- Carries the current of one breaker pole forward to a ring of 18 sprung contact fingers, which plug onto a Ø49 mm fixed pin.
- Datum: the face of the pole's copper terminal, 50 × 36 mm, with an M16 hole 30 mm deep. The arm stands square on it.
- Fingers: their rear ends press inward on the arm around 134 mm from the datum. They are straight and symmetrical, so they need the same diameter there as on the pin. Between 141 and 156 mm their inner edges run at Ø57 mm.
- Finger cage: a 4 mm plate with a Ø40.94 mm bore, from 156 to 160 mm.
- Insulating sleeve round the arm: bore Ø53.2 mm, from 0 to 124 mm. Tools reach the arm only from the finger end.
- 1,250 A continuous, 31.5 kA for 3 s; about 200 N of thrust when plugging in.
- Quantity: 3,600 a year.

This is a thick copper tube with a solid foot. Bolting through its full 160 mm would take a screw about 185 mm long. Instead a Ø31 mm bore runs down from the finger end and leaves a 40 mm foot with a Ø17 mm hole. An M16 × 65 screw on a 3 mm washer then reaches 22 mm into the terminal.

Outside, the arm is Ø53 mm to fill its sleeve. A waist of Ø49 mm, from 129 to 138 mm, gives the fingers the same diameter as the pin, so they lie parallel to the axis. The waist is also the smallest section that carries the current: Ø49 less Ø31 mm leaves 1,131 mm², or 1.1 A/mm² at 1,250 A.

The last 4 mm step down to Ø41 mm, and the cage is pressed on there with 0.06 mm of interference.

Everything is round, so the arm is turned and drilled from both ends. Silver plating keeps the joints at the foot and under the fingers low in resistance.

The part in build123d (millimetres):

```python
"""Contact arm."""

from math import radians, sin, tan
from build123d import *

PIN_D = 49
ARM_FOOT = 40
CONTACT_WASHER = (30, 3)
POLE_Y = 350
TERMINAL_OUT = 85
ARM_Y, ARM_L, TULIP_TIP_Y = POLE_Y + TERMINAL_OUT, 160, 624
FINGER_L = 62
CAGE_T = 4


def outline(*corners):
    """A face from corners (u, v) or (u, v, radius)."""
    edges, ends = [], []
    for before, corner, after in zip(corners[-1:] + corners[:-1], corners, corners[1:] + corners[:1]):
        point = Vector(*corner[:2])
        if len(corner) == 2:
            ends.append((point, None, point))
            continue
        a, b = ((Vector(*other[:2]) - point).normalized() for other in (before, after))
        half = radians(a.get_angle(b)) / 2
        crown = point + (a + b).normalized() * (corner[2] / sin(half) - corner[2])
        ends.append((point + a * (corner[2] / tan(half)), crown, point + b * (corner[2] / tan(half))))
    for (start, crown, end), following in zip(ends, ends[1:] + ends[:1]):
        if crown is not None:
            edges.append(Edge.make_three_point_arc(start, crown, end))
        if (following[0] - end).length > 1e-6:
            edges.append(Edge.make_line(end, following[0]))
    return Face(Wire(edges))


def turn(*profile, at=Location(), mode=Mode.ADD):
    """Revolves corners (r, z) or (r, z, radius) about the z axis of a place."""
    revolve(outline(*profile).moved(at * Plane.XZ.location), Axis.Z.located(at), mode=mode)


r, groove, well = PIN_D / 2, TULIP_TIP_Y - FINGER_L - ARM_Y + 7, (CONTACT_WASHER[0] + 1) / 2
with BuildPart() as arm:
    turn((8.5, 0), (r + 2, 0), (r + 2, groove - 9), (r, groove - 5), (r, groove + 4), (r + 2, groove + 7), (r + 2, ARM_L - CAGE_T), (r - 4, ARM_L - CAGE_T), (r - 4, ARM_L),
         (well, ARM_L), (well, ARM_FOOT), (8.5, ARM_FOOT))

result = arm.part
```
